Close the right side of a robot's shoulder over its belt drive. Students lean and knock against it, and it is wiped with a damp cloth.

Heights are from the foot's underside, x ahead of the base axis, widths from the middle plane. The shoulder's side face is at 75 mm and takes a gasket squeezed to 0.8. Below, the casting steps out in a level ledge at height 266. M4 threads in the side face are at (x, height) 85, 277; 97, 470; -67, 462; and -88, 277.

The cover must carry on the shoulder's outer surface, supplied as a loft: a round column of 122.5 mm radius at the ledge, rising to a cheek of 88 mm radius about the joint axis at x 25, height 495, where it is 111 mm out. On that axis a turning screw head reaches 101 mm. 300 a year.

The surface curves both ways and the cover takes knocks, so it is a sand casting in A356 with a 3.5 mm wall. At 300 a year a pattern and core suit it better than pressing dies.

The outside is the shoulder's own surface, cut at the side face. The inside is the same surface set in by 3.5 mm, which leaves about 6 mm over the turning screw head.

The rim is one flat plane on the gasket. The lower end is open and stops at height 267, 1 mm above the ledge. If it touched there, rim and ledge would compete for the cover's position; the gap can be filled with something soft.

The four screws stand in bosses that grow from the skin down to the rim. Their heads sit 5.2 mm above the rim at the bottom of 8 mm wells, so short M4 screws do. At the lower pair, where the surface lies closest to the rim, a head's outer edge still stands about 2 mm proud.

The part in CadQuery (millimetres):

```python
"""Right shoulder cover. Its rim lies on z = 0, 75.8 mm from the middle plane; z points outward, x ahead, and y is the height above the foot's underside."""

import math
import cadquery as cq

J2_AHEAD, J2_HIGH = 25, 495  # J2 from the middle of the foot's underside
STOCK = 2  # left on a casting's machined faces
DRAFT = math.tan(math.radians(1.1))
COVER_WALL = 3.5
GASKET_GAP = 0.8
FOAM_GAP = 1
CLEAR = 4.5
SEAM = 75  # under the cover
COLUMN_R = 122.5
SKIRT_Z, SHOULDER_STEP, CHEEK2_R, CHEEK2_FLAT, CHEEK2_DOME = 242.5, 266, 88, 67, 43
SHOULDER_ROWS = [  # height, rear, front, half width of the straight part, half width, fullness
    (SKIRT_Z - STOCK, -COLUMN_R, COLUMN_R, 0, COLUMN_R, 2),
    (280, -122, 118, 4, 122.5, 2.04),
    (320, -118, 108, 16, 122, 2.1),
    (360, -110, 95, 32, 120, 2.2),
    (400, -99, 89, 48, 117, 2.3),
    (430, -90, 93, 58, 115, 2.35),
    (462, -80, 106, 64, 113.2, 2.4),
    (J2_HIGH, -68.5, J2_AHEAD + CHEEK2_R, CHEEK2_FLAT, 111, 2.4),
]
SHOULDER_COVER_SCREWS = [(85, 277), (97, 470), (-67, 462), (-88, 277)]


def quarter(a, half, flat, fullness):
    """Evenly spaced points of an outline, from a on the parting to half beside it."""
    lean, power = 1.5 * DRAFT * min(1, 12 * (fullness - 2)), 2 / fullness
    fine = [(1, flat * k / 20) for k in range(20) if flat] + [
        (math.cos(t) ** power, flat + (half - flat) * math.sin(t) ** power) for t in (k * math.pi / 400 for k in range(200))
    ] + [(0, half)]
    run = [0]
    for (u, v), (u2, v2) in zip(fine, fine[1:]):
        run.append(run[-1] + math.hypot(u2 - u, 1.5 * (v2 - v) / half))
    points = []
    for k in range(13):
        s = run[-1] * k / 12
        i = min(max(sum(r <= s for r in run) - 1, 0), len(run) - 2)
        u, v = (p + (q - p) * (s - run[i]) / (run[i + 1] - run[i]) for p, q in zip(fine[i], fine[i + 1]))
        points.append((u * (a - lean * v), v))
    return points


def section(height, low, high, flat, half, fullness):
    """The shoulder's outline at a height, from low to high, half wide to each side of the parting."""
    a = (high - low) / 2
    points = quarter(a, half, flat, fullness)
    points += [(-u, v) for u, v in points[-2::-1]]
    return cq.Wire.assembleEdges([
        cq.Edge.makeSpline(
            [cq.Vector(low + a + u, height, -side * v - SEAM - GASKET_GAP) for u, v in points[::side]],
            parameters=list(range(25)),
        )
        for side in (1, -1)
    ])


def shoulder_skin(inset=0):
    """Column, cheeks and covers as one body; with inset, the room inside a wall so thick."""
    r = CHEEK2_R - inset
    rows = [(z, x0 + inset, x1 - inset, flat, half - inset, n) for z, x0, x1, flat, half, n in SHOULDER_ROWS]
    for t in map(math.radians, (19, 37, 53, 67, 78, 84)):
        rise, run = math.sin(t), math.cos(t)  # the round top; its last rows draw in, so that the crown closes smoothly
        flat, half = CHEEK2_FLAT * (1 - 0.3 * rise ** 40), CHEEK2_FLAT + (CHEEK2_DOME - inset) * run ** 0.75 - 14 * rise ** 60
        rows.append((J2_HIGH + r * rise, J2_AHEAD - r * run, J2_AHEAD + r * run, flat, half, 2.4))
    return cq.Workplane(obj=cq.Solid.makeLoft([section(*row) for row in rows]))


COVER_SEAT = 5.2  # under a screw's head
SUNK = 8
SHOULDER_COVER_EDGE = SHOULDER_STEP + FOAM_GAP

# the core, which leaves a boss for each screw
under = cq.Workplane("XY", origin=(0, 0, -400)).box(1400, 1400, 400 - STOCK, centered=(True, True, False))
core = shoulder_skin(COVER_WALL).cut(under)
for x, y in SHOULDER_COVER_SCREWS:
    core = core.cut(cq.Workplane(obj=cq.Solid.makeCone(
        SUNK / 2 + 2.4, SUNK / 2 + 3.6, 34 + 2 * STOCK, cq.Vector(x, y, -2 * STOCK), cq.Vector(0, 0, 1)
    )))
core = max(core.solids().vals(), key=lambda s: s.Volume())

# the outside, down to the rim and the lower edge
extent = cq.Workplane("XY", origin=(0, SHOULDER_COVER_EDGE, 0)).box(400, 400, 100, centered=(True, False, False))
cover = shoulder_skin().intersect(extent).cut(cq.Workplane(obj=core))

screws = cq.Workplane("XY").pushPoints(SHOULDER_COVER_SCREWS).circle(CLEAR / 2).extrude(COVER_SEAT + 0.6)
counterbores = (
    cq.Workplane("XY", origin=(0, 0, COVER_SEAT))
    .pushPoints(SHOULDER_COVER_SCREWS)
    .circle(SUNK / 2)
    .extrude(32 - COVER_SEAT)
)

result = cover.cut(counterbores).cut(screws)
```
